Inside a drawer cabinet, ball slides have to be held away from the side walls. The datum is the wall's inner face at the cabinet's front, at half the opening's height.

- Seven slides a side, each 45 mm high. Their backs lie 35 mm from the wall. Each is fastened at 72 and at 488 mm depth, through 4.5 mm holes.
- Heights of the fastenings: -238, -162, -86, -10, 66, 142 and 218 mm.
- The opening is 544 mm high, between floor and roof rails.
- Behind the cabinet's front frame, bars slide up and down between 24 and 52 mm depth; the front support must guide them from behind.
- With a full drawer out and a person leaning on it, a fastening carries about 0.4 kN upright.
- The back of a fastening can't be reached once the support is on the wall.
- Two supports a side, four per cabinet: 8,000 a year.

Four places, left and right, front and rear, ask for one shape that fits them all. A hat section does, because it is the same from front and back. It is folded from 1.5 mm steel on a press brake after laser cutting.

The web is 40 mm wide and stands 35 mm off the wall. Centred at 72 mm depth, its front wall lies at 52 mm, where the bars need their rear guide. Flanges of 16 mm on both sides take the spot welds. The piece is 538 mm high and leaves 3 mm at each end.

Since nobody reaches behind the web, the slides are held by 4 mm blind rivets. The seven holes are 4.3 mm, which powder coating brings to 4.1 mm. A load of 0.4 kN presses on 4 x 1.5 mm of sheet with 67 N/mm². The same holes sit on pins of the welding jig, so the slides' heights don't depend on where the flanges end up.

The model, in OpenSCAD:

```openscad
// Upright. Origin on the face that carries the slides, 35 mm off the wall, at the fastenings' depth (72 or 488 mm)
// and half the opening's height; x points to the wall.

$fn = 96;
eps = 0.01;

THIN = 1.0;  // cabinet and drawers
THICK = 1.5;  // legs and uprights
CLEAR = 3;
HEIGHT = 840;
TOP_T = 35;
CAB_W = 525;
CAB_H = 630;
RAIL = 43;
STILE = 37;
CAB_TOP = HEIGHT - TOP_T;
CAB_MID = CAB_TOP - CAB_H / 2;
OPEN_W = CAB_W - 2 * STILE;
OPEN_H = CAB_H - 2 * RAIL;
UPRIGHT_X = OPEN_W / 2 + THIN;  // the faces that carry the slides
HAT_W = 40;  // uprights
HAT_FLANGE = 16;
RIVET_HOLE = 4.3;
DRAWERS = 7;
PITCH = 76;
LOWEST = 225;  // the lowest drawer above the floor
SLIDE_Z = 27;  // a slide above its drawer's lower edge
LEVELS = [for (i = [0 : DRAWERS - 1]) LOWEST + i * PITCH];

// Hat section on the side wall, with the slides on x = 0. Pins of the welding jig hold it by its rivet holes
t = THICK;
foot = CAB_W / 2 - THIN - UPRIGHT_X;
web = HAT_W / 2;
tip = web + HAT_FLANGE;

function arc(c, r, from, to, n = $fn / 4) =
    [for (i = [0 : n]) let (a = from + (to - from) * i / n) c + r * [cos(a), sin(a)]];

module hat_section() {
    // Centres of the bends, with radius t inside and 2 * t outside
    web_bend = [2 * t, web - 2 * t];
    foot_bend = [foot - 2 * t, web + t];

    half = concat(
        arc(web_bend, 2 * t, 180, 90),
        arc(foot_bend, t, -90, 0),
        [[foot - t, tip], [foot, tip]],
        arc(foot_bend, 2 * t, 0, -90),
        arc(web_bend, t, 90, 180)
    );
    mirrored = [for (i = [len(half) - 1 : -1 : 0]) [half[i].x, -half[i].y]];

    polygon(concat(half, mirrored));
}

module rivet_holes() {
    for (z = LEVELS)
        translate([-eps, 0, z + SLIDE_Z - CAB_MID])
            rotate([0, 90, 0])
                cylinder(d = RIVET_HOLE, h = t + 2 * eps);
}

difference() {
    linear_extrude(height = OPEN_H - 2 * CLEAR, center = true)
        hat_section();
    rivet_holes();
}
```
